- One of a pair that forms the upper half of a breaker's contact toggle, between the trip lever and the knee.
- Datum: the 5 mm toggle pin, which turns in the trip lever and must be held by the links. The knee pin, also 5 mm, lies 21 mm away and turns in them.
- The trip lever carries a fixed 4 mm pin, 10 mm from the toggle pin. It is a slotted spring pin, ISO 8752, 10 mm long, and stands out 3 mm on each side of the lever. This link must stop against it at both ends of its swing: 91.6° between link and pin with the contacts closed, 55.4° with them open.
- Sideways, there is 3.2 mm between the trip lever and the lower link.
- When closed, the pair carries about 480 N from the contacts and 340 N from the toggle's springs, 820 N in all. Play at the pins costs contact pressure.
- 2,000 a year.

The toggle needs two exact stops, and I put both into the link. An arc slot of 10 mm radius runs round the fixed pin, and its ends stop the swing after 36°, straight and folded. No separate stops have to be set. The slot is 4.2 mm wide for a solid 4 mm pin, and 3.4 mm of steel surrounds it. A slotted pin measures 4.4 to 4.6 mm before it is driven, and its ends, free of the lever's hole, spring back toward that. The slot could pinch them by up to 0.4 mm and hold the toggle. A wider slot would free them, but each stop could still come up to 0.3 mm early, which is 1.7° at this radius. So I ask the lever's designer for a solid hardened dowel in place of the slotted pin, 4 x 10 mm, pressed into a hole reamed to 3.97 mm. These links must not go on a lever with the slotted pin.

Thickness is 3 mm, which leaves about 0.1 mm to each neighbour. Each link carries 410 N, only 410 / (5 x 3) = 27 MPa on the knee pin's hole, so plain C45 is strong enough without hardening.

The hole for the toggle pin is reamed 0.03 mm under size and grips it. The knee hole is 0.07 mm over, so the knee turns with little play. Laser cutting gives the outline without a die, at 2,000 a year. Being flat, one part fits both sides. It is blackened.

The model, in build123d:

```python
"""Upper link. From the toggle pin in the trip lever (here called the cradle) along x to the knee. The ends of the arc slot stop the toggle, folded and straight."""

from math import acos, atan2, cos, degrees, dist, radians, sin
from build123d import *

TIGHT, SNUG, RUNNING = 0.03, 0.07, 0.1  # a reamed hole under its pin, and over it: in the toggle, where play costs wipe, and elsewhere
CASE_SPLIT = 40
CROSSBAR = (-14, CASE_SPLIT)
OPENING = 20
ARM_PIN = (30, -16.5)
PIVOT = 5
LINK_PIN = 4  # the trip lever's fixed pin: a solid dowel, as a slotted pin's ends would jam in the arc slot
TOGGLE_PIN = (12, 71)
UPPER_LINK = 21
UPPER_LINK_T = 3
KNEE_SHORT, LINK_EYE, LINK_STOP_R, LINK_FAN_W, LINK_FAN_SPREAD = 4.5, 5.5, 10, 11, 22  # when ON, the upper links stand this many degrees short of dead centre
CRADLE_PIN = (42, 81)
LATCH_PIN = (-25, 61)
HOOK_AT = (4.5, 12)
LATCH_PLAY = 1.2  # how far the trip lever's free end rises from its OFF position until its latch holds it


def polar(origin, radius, angle):
    return origin[0] + radius * cos(radians(angle)), origin[1] + radius * sin(radians(angle))


def bearing(a, b):
    return degrees(atan2(b[1] - a[1], b[0] - a[0]))


def turned(point, angle, origin=(0, 0)):
    return polar(origin, dist((0, 0), point), bearing((0, 0), point) + angle)


def knee(top, opening):
    """The folded toggle's knee under its top pin, with the crossbar open by this angle."""
    foot = turned(ARM_PIN, opening, CROSSBAR)
    span = dist(top, foot)
    return polar(top, UPPER_LINK, bearing(top, foot) - degrees(acos((UPPER_LINK**2 + span**2 - LOWER_LINK**2) / (2 * UPPER_LINK * span))))


def seen(point, origin, angle=0):
    """A point as a piece sees it that lies at the origin, turned by the angle."""
    return polar((0, 0), dist(origin, point), bearing(origin, point) - angle)


HOOKED = turned(HOOK_AT, 0, LATCH_PIN)
CRADLE_LATCHED = round(degrees(LATCH_PLAY / dist(CRADLE_PIN, HOOKED)), 2)
LATCHED_PIN = turned(seen(TOGGLE_PIN, CRADLE_PIN), -CRADLE_LATCHED, CRADLE_PIN)
ARM_PIN_ON, ARM_PIN_OFF = (turned(ARM_PIN, opening, CROSSBAR) for opening in (0, OPENING))
KNEE_ON = polar(LATCHED_PIN, UPPER_LINK, bearing(LATCHED_PIN, ARM_PIN_ON) - KNEE_SHORT)
LOWER_LINK = dist(KNEE_ON, ARM_PIN_ON)
KNEE_OFF = knee(TOGGLE_PIN, OPENING)
LINK_OFF, LINK_ON = bearing(TOGGLE_PIN, KNEE_OFF), bearing(LATCHED_PIN, KNEE_ON) + CRADLE_LATCHED


def pierce(plane, spots, d, reach=8):
    """Cuts round holes, to this reach on both sides of the plane."""
    with Locations(*[plane.location * Pos(*spot) for spot in spots]):
        Cylinder(d / 2, 2 * reach, mode=Mode.SUBTRACT)


first, last = 180 - LINK_ON, 180 - LINK_OFF
play = degrees(RUNNING / LINK_STOP_R)
with BuildPart() as link:
    with BuildSketch(Plane.XZ):
        with Locations((UPPER_LINK / 2, 0)):
            SlotCenterToCenter(UPPER_LINK, 2 * LINK_EYE)
        with BuildLine(mode=Mode.PRIVATE):
            track = CenterArc((0, 0), LINK_STOP_R, first + play, last - first - 2 * play)
        SlotArc(track, LINK_FAN_W)
        Polygon((0, 0), *[polar((0, 0), LINK_STOP_R, a) for a in (first - LINK_FAN_SPREAD, (first + last) / 2, last + LINK_FAN_SPREAD)], align=None)
        SlotArc(track, LINK_PIN + 2 * RUNNING, mode=Mode.SUBTRACT)
    extrude(amount=UPPER_LINK_T / 2, both=True)
    pierce(Plane.XZ, [(0, 0)], PIVOT - TIGHT)
    pierce(Plane.XZ, [(UPPER_LINK, 0)], PIVOT + SNUG)

result = link.part
```
